At each pole of a water-cooled transformer, three hollow copper bars must be joined to one removable terminal, for current and water. Origin: centre of the joint's underside, z up.

- Bars: 25 x 10 mm with 3 mm corners, long side in x, at y = -27.5, 0 and 27.5. They end 8 mm above the underside.
- Terminal: seats at z = 36 on y = 16 to 42. Two M8 screws at x = 21 and -21, y = 30. Water passes at x = 0, y = 30, through a 10 x 2 O-ring.
- Epoxy fills the case up to z = 28. Nothing below that can be reached later.
- Room: case walls at x = 42 and y = 73 and -73; the other pole begins at x = -52.
- 11.4 kA at half duty; 3.8 litres of water a minute at 4 bar.
- 400 a year.

Current and water both gather here, so a solid copper block serves as busbar and manifold at once. It is milled from bar, 56 x 88 mm in plan.

Three sockets, 8 mm deep and 0.1 mm wide of the bars on each face, take them for silver brazing. Above each socket a 7 mm hole leads into an 8 mm cross drilling at z = 15. Its open end is closed by an M10 x 1 plug, soldered in because epoxy will bury it.

Most of the block is 24 mm high and lies under the epoxy. Only the part beyond y = 16 rises to 36 mm, so the terminal's seat stands 8 mm clear. Between the last two bars 7.6 kA crosses about 1,290 mm², or 6 A/mm².

The M8 threads are 18.5 mm deep, more than twice their diameter, because brazing softens copper. A 14 mm recess, 1.5 mm deep, holds the O-ring.

The model, in build123d:

```python
"""Secondary pad. Joins one end of all three loops, for current and water, and stands out of the potting.
Each bar is one side of a loop. Between neighbouring loops lie two flat primary coils, each of two discs of wire; they set the bars' pitch."""

from math import radians, tan
from build123d import *

SEAL_DEEP = 1.5
STRIP_W = 3.5
ENAMEL = 0.1
TAPE_T = 0.25
BARRIER_T = 0.25
LOOP_W = 25
LOOP_T = 10
LOOP_CORNER = 3
STACK_PLAY = 0.7  # between two coils, so that they slide in between the loops
COIL_Y = (STRIP_W + BARRIER_T) / 2 + ENAMEL  # a disc from the middle of its coil
COIL_HALF = COIL_Y + STRIP_W / 2 + ENAMEL + TAPE_T
COIL_OFF = LOOP_T / 2 + BARRIER_T + COIL_HALF  # every coil lies against a cooled loop
LOOP_PITCH = 2 * (COIL_OFF + COIL_HALF) + STACK_PLAY
LOOPS = (-LOOP_PITCH, 0, LOOP_PITCH)
BLOCK_H = 36
BLOCK_STEP = 24
BLOCK_L = 56
BLOCK_NEAR, BLOCK_RISER, BLOCK_FAR, BLOCK_WAY_Z = -44, 16, 44, 15
SOCKET_DEEP, SOCKET_PLAY, BLOCK_TAP = 8, 0.2, 18.5
WATER_D, WATER_SEAL, WATER_CORD = 8, 10, 2
FOOT_SCREW_X, FOOT_SCREW_Y = 21, 30
SMALL_PLUG = 10
SMALL_PITCH = 1
SMALL_TAP = 10
PITCH = {3: 0.5, 4: 0.7, 5: 0.8, 6: 1, 8: 1.25, 10: 1.5, 12: 1.75, 16: 2}
DOWN = (Align.CENTER, Align.CENTER, Align.MAX)


def turned(points):
    """A body of revolution about z, from the (radius, z) corners of its half section."""
    with BuildPart() as body:
        with BuildSketch(Plane.XZ):
            Polygon(*points, align=None)
        revolve(axis=Axis.Z)
    return body.part


def drill_depth(tap_depth, pitch):
    return tap_depth + 2 * pitch


def drilled(d, depth):
    """A drilled hole with its 140 degree point, down from z = 0."""
    return turned([(0, 0), (d / 2, 0), (d / 2, -depth), (0, -depth - d / 2 * tan(radians(20)))])


def tapped(d, depth, pitch=None):
    """A blind tapped hole down from z = 0, with the tap drill's hole below it."""
    pitch = pitch or PITCH[d]
    core, deep = tap_drill(d, pitch) / 2, drill_depth(depth, pitch)
    return turned([(0, 0), (d / 2, 0), (d / 2, -depth), (core, -depth), (core, -deep), (0, -deep - core * tan(radians(20)))])


def tap_drill(d, pitch):
    return round(d - pitch + 0.01, 1) if d < 12 else round(d - pitch - 0.01, 1)


def facing(point, way):
    """A place whose z axis points that way."""
    return Plane(origin=point, z_dir=way).location


def pad_block():
    with BuildPart() as block:
        with BuildSketch(Plane.YZ):
            Polygon((BLOCK_NEAR, 0), (BLOCK_FAR, 0), (BLOCK_FAR, BLOCK_H), (BLOCK_RISER, BLOCK_H), (BLOCK_RISER, BLOCK_STEP), (BLOCK_NEAR, BLOCK_STEP), align=None)
        extrude(amount=BLOCK_L / 2, both=True)
    return block.part


with BuildPart() as pad:
    add(pad_block())
    with BuildSketch():
        with Locations(*[(0, y) for y in LOOPS]):
            RectangleRounded(LOOP_W + SOCKET_PLAY, LOOP_T + SOCKET_PLAY, LOOP_CORNER)
    extrude(amount=SOCKET_DEEP, mode=Mode.SUBTRACT)
    with Locations(*[facing((0, y, 0), (0, 0, -1)) for y in LOOPS]):
        add(drilled(WATER_D - 1, BLOCK_WAY_Z), mode=Mode.SUBTRACT)
    with Locations(facing((0, BLOCK_NEAR, BLOCK_WAY_Z), (0, -1, 0))):
        add(drilled(WATER_D, FOOT_SCREW_Y - BLOCK_NEAR + WATER_D / 2), mode=Mode.SUBTRACT)
        add(tapped(SMALL_PLUG, SMALL_TAP, SMALL_PITCH), mode=Mode.SUBTRACT)
    with Locations((0, FOOT_SCREW_Y, BLOCK_H)):
        add(drilled(WATER_D - 1, BLOCK_H - BLOCK_WAY_Z), mode=Mode.SUBTRACT)
        Cylinder(WATER_SEAL / 2 + WATER_CORD, SEAL_DEEP, align=DOWN, mode=Mode.SUBTRACT)
        with Locations((-FOOT_SCREW_X, 0), (FOOT_SCREW_X, 0)):
            add(tapped(8, BLOCK_TAP), mode=Mode.SUBTRACT)

result = pad.part
```
